Under a server card's circuit board lies a painted metal tray, and something must keep the live copper and the pin tips, which stand 0.43 out of the board, from ever touching it. The board's underside is 1.0 above the tray's floor, and a support frame 0.8 thick has to fit between insulator and board. With x from the bracket's face and y from the board's finger edge, the floor is free from x 5 to 167; bosses 6 across rise from it at (34.3, 30.2), (34.3, 63.0), (76, 24.1), (76, 57.1), (120, 24.1) and (120, 57.1), and in two rows at y 16.9 and 64.3. It works at up to 100 C beside hot electronics, must not feed a flame, and 50,000 are laid in by hand each year.

The frame leaves exactly 0.2, so this is a film of 0.2 including its adhesive. I choose flame-retardant polycarbonate, cut with a steel-rule die and stuck to the tray.

It runs from x 6 to 166 and from y 20.6 to 60.6, which passes between the two rows of bosses with 0.7 to spare. The six inner bosses need openings 7 wide, 0.5 clear all round. Closed holes would touch or break the film's edge at five of them, leaving no web, so every opening is a slot that runs out to the nearest edge. The price is bare tray beside each boss and along both long sides, where the board should carry no live copper. The outer corners are rounded by 1 so that they don't lift.

CAD program (CadQuery, mm):

```python
"""Insulator."""

import cadquery as cq

LOW = 12.7
HIGH = 68.5
MID = (LOW + HIGH) / 2
BOSS_D = 6
FILM_T, FILM_X, FILM_W = 0.2, (6, 166), 40  # thickness with its adhesive
PORT_X = -3.2
PORT_Y = 46.6
CHIP_X = 98
SINK_POSTS = [(CHIP_X + x, MID + y) for x in (-22, 22) for y in (-16.5, 16.5)]
WING_X = 37.5
WING_Y = 16.4
POSTS = SINK_POSTS + [(PORT_X + WING_X, PORT_Y + s * WING_Y) for s in (-1, 1)]

slots = (
    cq.Workplane("XY")
    .pushPoints([(x, y + (FILM_W if y > MID else -FILM_W) / 2) for x, y in POSTS])
    .slot2D(FILM_W + BOSS_D + 1, BOSS_D + 1, 90)
    .extrude(FILM_T)
)

film = (
    cq.Workplane("XY")
    .center(sum(FILM_X) / 2, MID)
    .rect(FILM_X[1] - FILM_X[0], FILM_W)
    .extrude(FILM_T)
    .cut(slots)
    .edges("|Z")
    .edges("<Y or >Y")
    .fillet(1)
)

result = film
```
